A 75 g robot for classroom floors and short carpet runs on two endless tracks, 2,000 a year. Each goes round two equal wheels with axles 49.09 mm apart and no tensioner. The wheels are 20.9 mm across and 4.8 wide, with 25 grooves, 1.75 mm deep, 2 wide at the mouth and 1.4 at the floor, and a rib round their middle that tapers from 1.25 to 1 mm. Wall and guard leave 6 mm for the track. The hull's lowest point hangs 11.3 mm below the axles and should clear the floor by 3 mm, while nothing may stand more than 17 mm from the axles. A stalled motor pulls with 2.7 N, and a technician must be able to get the track on and off by hand.

Grip, stretch and quiet running call for rubber. One natural rubber loop, pressed and cured in a two-plate mould, has no joints to wear.

With no tensioner the loop has to pull itself tight. Its pitch line is moulded 165 mm long and runs at 168.3, a stretch of 2%. The band is 1.4 mm thick and 5.4 wide, which leaves 0.3 mm to wall and guard.

Inside stand 60 pairs of teeth, 1.6 mm high, so they end 0.15 mm above the grooves' floors. The gap between the rows takes the wheels' rib with 0.16 mm on each side. This gap is an undercut where the mould parts, and the cured rubber stretches over it.

Outside are 30 cross lugs, 3.6 mm high, that taper to 2.2 mm and have rounded tips. They put the ground 15.5 mm below the axles, so the hull clears it by 4.2 mm.

The part in CadQuery (millimetres):

```python
"""Track."""

import math
import cadquery as cq

LUG_PITCH, LUGS = 5.5, 30  # as moulded
LUG_H, LUG_ROOT, LUG_TIP, LUG_EDGE = 3.6, 3.1, 2.2, 0.5
TRACK_W = 5.4
BAND = 1.4
TEETH, WHEEL_TEETH = 2 * LUGS, 25  # inner teeth, and grooves in a wheel
TOOTH_H, TOOTH_ROOT, TOOTH_TIP, TOOTH_EDGE = 1.6, 1.5, 0.7, 0.3
RIB_ROOT, RIB_TIP, RIB_PLAY = 1.4, 1, 0.1  # the wheels' guide rib, which runs between two rows of teeth
TOOTH_PITCH = LUG_PITCH * LUGS / TEETH
LOOP_R = WHEEL_TEETH * TOOTH_PITCH / (2 * math.pi)
LOOP_RUN = (TEETH - WHEEL_TEETH) * TOOTH_PITCH / 2
WHEEL_W = 4.8


def on_loop(s):
    """The place at length s along the track's pitch line, from the top of the drive wheel; its y points outward."""
    half = LOOP_RUN + math.pi * LOOP_R
    turn, s = 180 * (s // half), s % half
    wrap = max(s - LOOP_RUN, 0) / LOOP_R
    return (
        cq.Location((0, 0, 0), (0, 0, 1), turn)
        * cq.Location((min(s, LOOP_RUN) - LOOP_RUN / 2, 0, 0), (0, 0, 1), -math.degrees(wrap))
        * cq.Location((0, LOOP_R, 0))
    )


tip, root, inner = BAND / 2 + LUG_H, -BAND / 2, -BAND / 2 - TOOTH_H
narrow, wide = RIB_TIP / 2 + RIB_PLAY, RIB_ROOT / 2 + RIB_PLAY
lug = (
    cq.Workplane("XY")
    .workplane(offset=-TRACK_W / 2)
    .polyline([(-LUG_ROOT / 2, 0), (LUG_ROOT / 2, 0), (LUG_TIP / 2, tip), (-LUG_TIP / 2, tip)])
    .close()
    .extrude(TRACK_W)
    .edges("|Z and >Y")
    .fillet(LUG_EDGE)
)
rib = (
    cq.Workplane("YZ")
    .workplane(offset=-TOOTH_ROOT)
    .polyline([(inner, -wide), (0, -narrow), (0, narrow), (inner, wide)])
    .close()
    .extrude(2 * TOOTH_ROOT)
)
teeth = (  # a pair, one on each side of the wheels' rib
    cq.Workplane("XY")
    .workplane(offset=-WHEEL_W / 2)
    .polyline([
        (-TOOTH_TIP / 2, inner), (TOOTH_TIP / 2, inner), (TOOTH_ROOT / 2, root),
        (TOOTH_ROOT / 2, 0), (-TOOTH_ROOT / 2, 0), (-TOOTH_ROOT / 2, root),
    ])
    .close()
    .extrude(WHEEL_W)
    .edges("|Z and <Y")
    .fillet(TOOTH_EDGE)
    .cut(rib)
)

all_lugs = (
    cq.Workplane("XY")
    .pushPoints([on_loop(k * LUG_PITCH) for k in range(LUGS)])
    .eachpoint(lambda loc: lug.val().moved(loc))
)
all_teeth = (
    cq.Workplane("XY")
    .pushPoints([on_loop((k + 0.5) * TOOTH_PITCH) for k in range(TEETH)])
    .eachpoint(lambda loc: teeth.val().moved(loc))
)
track = (
    cq.Workplane("XY")
    .workplane(offset=-TRACK_W / 2)
    .slot2D(LOOP_RUN + 2 * LOOP_R + BAND, 2 * LOOP_R + BAND)
    .slot2D(LOOP_RUN + 2 * LOOP_R - BAND, 2 * LOOP_R - BAND)
    .extrude(TRACK_W)
    .union(all_lugs)
    .union(all_teeth)
)

result = track
```
